A magnetic door lock hangs from a door frame by this piece. The fitter screws it up first, then bolts the lock body to it.

Datum: middle of the front edge, on the frame face; x along, y away from the door, z toward the body.
- Body footprint: 170 × 20.5 mm, front edges in line.
- Two M4 bolts from the body at x ±80, y 13.5, reaching 5.65 mm past its mounting face.
- A grommet lip, 12 mm across and 1.8 mm high, stands out of the body at x 61, y 10.25. Two 2.4 mm leads pass through it to the frame.
- Frame screws: No. 8 (4.2 mm), countersunk for final fixing, pan head for adjustment. No head may lift the body.
- Adjustment: at least 1.5 mm either way along y.
- Load: 1,765 N toward the front, 17.05 mm above the body's mounting face.
- Thickness: 7.5 mm at most.
- Indoors; 50,000 a year.

The pull tips the body about the front edge, so each M4 bolt carries 1,765 × 17.05 / 13 / 2, about 1,160 N. A 6 mm plate gives the bolts 5.65 mm of thread, 1.4 diameters, and keeps their ends off the frame.

It is 6063-T6, sawn from extruded flat, then slotted, drilled and tapped in one set-up and anodised.

Four countersunk holes, at x ±16 and ±72.5, sit at y 13.5, well back from the tipping edge. Two slots at x ±40 take the pan heads. They allow 2 mm of shift either way, and 3.5 mm deep recesses sink the heads below the body.

The lead opening is 13 mm wide, which clears the grommet lip by 0.5 mm a side, and 20 mm long. It leaves 3.75 mm of plate along each edge.

CAD program (CadQuery, mm):

```python
"""Mounting plate."""

import cadquery as cq

LENGTH = 170
DEPTH = 20.5
EDGE_R = 0.5
END_X = 80
MID_Y = DEPTH / 2
END_XS = (-END_X, END_X)
BOLT_Y = 13.5
BOLT_D = 4
PLATE_T = 6
FRAME_HOLE, FRAME_SINK, FRAME_XS = 4.5, 9.4, (-72.5, -16, 16, 72.5)
SLOT_X, SLOT_TRAVEL, SLOT_W, RECESS_W, RECESS_DEPTH = 40, 4, 5, 9, 3.5
OPENING_W, OPENING_RUN = 13, 7                                          # of the opening for the leads
GROMMET_X = 61


plate = (
    cq.Workplane("XY")
    .box(LENGTH, DEPTH, PLATE_T, centered=(True, False, False))
    .edges("|X")
    .fillet(EDGE_R)
    .copyWorkplane(cq.Workplane("XY", origin=(0, 0, PLATE_T)))
    .pushPoints([(x, BOLT_Y) for x in END_XS])
    .hole(BOLT_D)
    .pushPoints([(x, BOLT_Y) for x in FRAME_XS])
    .cskHole(FRAME_HOLE, FRAME_SINK, 90)
    .pushPoints([(GROMMET_X - OPENING_RUN / 2, MID_Y)])
    .slot2D(OPENING_RUN + OPENING_W, OPENING_W)
    .cutBlind(-PLATE_T)
)
for width, depth in (SLOT_W, PLATE_T), (RECESS_W, RECESS_DEPTH):
    plate = (
        plate.pushPoints([(-SLOT_X, MID_Y), (SLOT_X, MID_Y)])
        .slot2D(SLOT_TRAVEL + width, width, 90)
        .cutBlind(-depth)
    )

result = plate
```
